This part is the reactor's floor round the moving stage. Heights are from its seat, a Ø150 recess in the bottom plate, into which it is vacuum-brazed. Two Ø6 water holes open there, opposite each other on Ø136.

The floor lies at 113 mm. At every loading the part slides into a Ø180 neck. Inside it, the stage's Ø110 flank spans 40 to 104 mm at mid travel, the Ø108 wafer holder on the stage reaches up to 117 mm, and both move ±30 mm. A loose ring, Ø158 × 122, lies on top with its underside at 111 mm.

Canted-coil rings, 3 mm wide and 2.6 high as fitted, carry the 2.45 GHz wall current to neck and stage. Gaps beside the stage must stay well short of a quarter wave, 31 mm. Gas has to reach the Ø24 pump port below the floor; microwaves must not. The space under the stage is pumped too.

Hydrogen plasma heats the floor with an estimated 15 kW/m². 100 a year.

Heat lands on top, and the water is at the foot. The floor takes 15 000 × 0.0132 m² = 200 W. Down a copper sleeve this costs 200 × 0.103 / (390 × 0.0060) = 9 K; in stainless steel it would be some 230 K. So I turn it from OFHC copper. A groove 7 mm wide and 10 deep in the foot carries the water, and the bottom plate closes it.

The bore is Ø111 at the stage, with five contact grooves, at 73, 79.5, 86, 92.5 and 99 mm, each with its ring. When the sinking stage leaves one ring, the next already bears 6.5 mm lower. The holder stands 13 mm above the flank, so the gap then reaches 13 + 6.5 = 19.5 mm. With only three rings, 13 mm apart, it would reach 13 + 13 = 26 mm, too near 31. A groove in the Ø178 rim serves the neck.

Gas leaves through 24 holes of Ø5 in the 12 mm rim. They offer 471 mm², against the port's 452. Their cut-off is 0.586 × 300 / 5 = 35 GHz, so microwaves stay in. Two Ø4 cross holes vent the space under the stage.

The part in CadQuery (millimetres):

```python
"""Platform. Its top is the cavity's floor. The first contact ring in its bore shuts that floor round the stage from the top of the travel to 6 under the middle;
as the stage sinks further, the next is already bearing 6.5 lower, so that the gap beside stage and holder stays within 19.5, well short of a quarter wave of 31."""

import cadquery as cq

BASE_TOP = 1136
WALL_SEAT = 2
NECK_D = 180
NECK_Z = 1025
SLIP = 0.1
CONTACT_COIL = 3
CONTACT_SQUEEZE = 0.4
CONTACT_GROOVE = 3.4
ON_SHAFT = -1
IN_BORE = 1
STAGE_D = 110
STAGE_OPENING = 122
PLATFORM_D = 150
PLATFORM_TOP = BASE_TOP
SURROUND_D = 158
PLATFORM_CHANNEL = (7, 10)
PLATFORM_WATER = 136
RIM_CONTACT_Z = 1129
PLATFORM_VENT = (4, 1042)
PLATFORM_BORE, PLATFORM_BORE_Z, STAGE_CONTACTS_Z = STAGE_D + 1, 1090, (1122, 1115.5, 1109, 1102.5, 1096)


def disc(d, z0, z1):
    return cq.Workplane("XY", origin=(0, 0, z0)).circle(d / 2).extrude(z1 - z0)


def contact_root(track, side=ON_SHAFT):
    """The groove of a contact ring that presses on a track of that diameter."""
    return track + 2 * side * (CONTACT_COIL - CONTACT_SQUEEZE)


def contact_groove(track, z, side=ON_SHAFT):
    inside, outside = sorted((track, contact_root(track, side)))
    return (
        cq.Workplane("XY", origin=(0, 0, z - CONTACT_GROOVE / 2))
        .circle(outside / 2)
        .circle(inside / 2)
        .extrude(CONTACT_GROOVE)
    )


foot, (w, h) = NECK_Z - WALL_SEAT, PLATFORM_CHANNEL
top = PLATFORM_TOP - foot

flange = disc(NECK_D - 2, top - 12, top).edges("%CIRCLE").chamfer(1)
platform = disc(PLATFORM_D - SLIP, 0, top).faces("<Z").edges().chamfer(0.4).union(flange)

# the stage's bore, with a lead-in under the surround's seat
platform = platform.faces(">Z").workplane(origin=(0, 0, top)).cboreHole(PLATFORM_BORE, SURROUND_D + 0.4, 2)
platform = (
    platform.edges("%CIRCLE")
    .edges(cq.selectors.RadiusNthSelector(0))
    .edges(">Z")
    .chamfer(0.5)
)
platform = platform.cut(disc(STAGE_OPENING, 0, PLATFORM_BORE_Z - foot))

# water; the bottom plate closes it
water = (
    cq.Workplane("XY")
    .circle((PLATFORM_WATER + w) / 2)
    .circle((PLATFORM_WATER - w) / 2)
    .extrude(h)
)
platform = platform.cut(water)

# gas leaves through these holes; they take no screws
screws = (
    cq.Workplane("XY", origin=(0, 0, top))
    .polarArray(167 / 2, 0, 360, 24)
    .circle(5 / 2)
    .extrude(-12)
)
platform = platform.cut(screws)

platform = platform.cut(contact_groove(NECK_D, RIM_CONTACT_Z - foot))
for z in STAGE_CONTACTS_Z:
    platform = platform.cut(contact_groove(STAGE_D, z - foot, IN_BORE))

vent_d, vent_z = PLATFORM_VENT[0], PLATFORM_VENT[1] - foot
vent = cq.Workplane("YZ", origin=(PLATFORM_D / 2, 0, vent_z)).circle(vent_d / 2).extrude(-20)
for a in (0, 90):
    platform = platform.cut(vent.rotate((0, 0, 0), (0, 0, 1), a))

result = platform
```
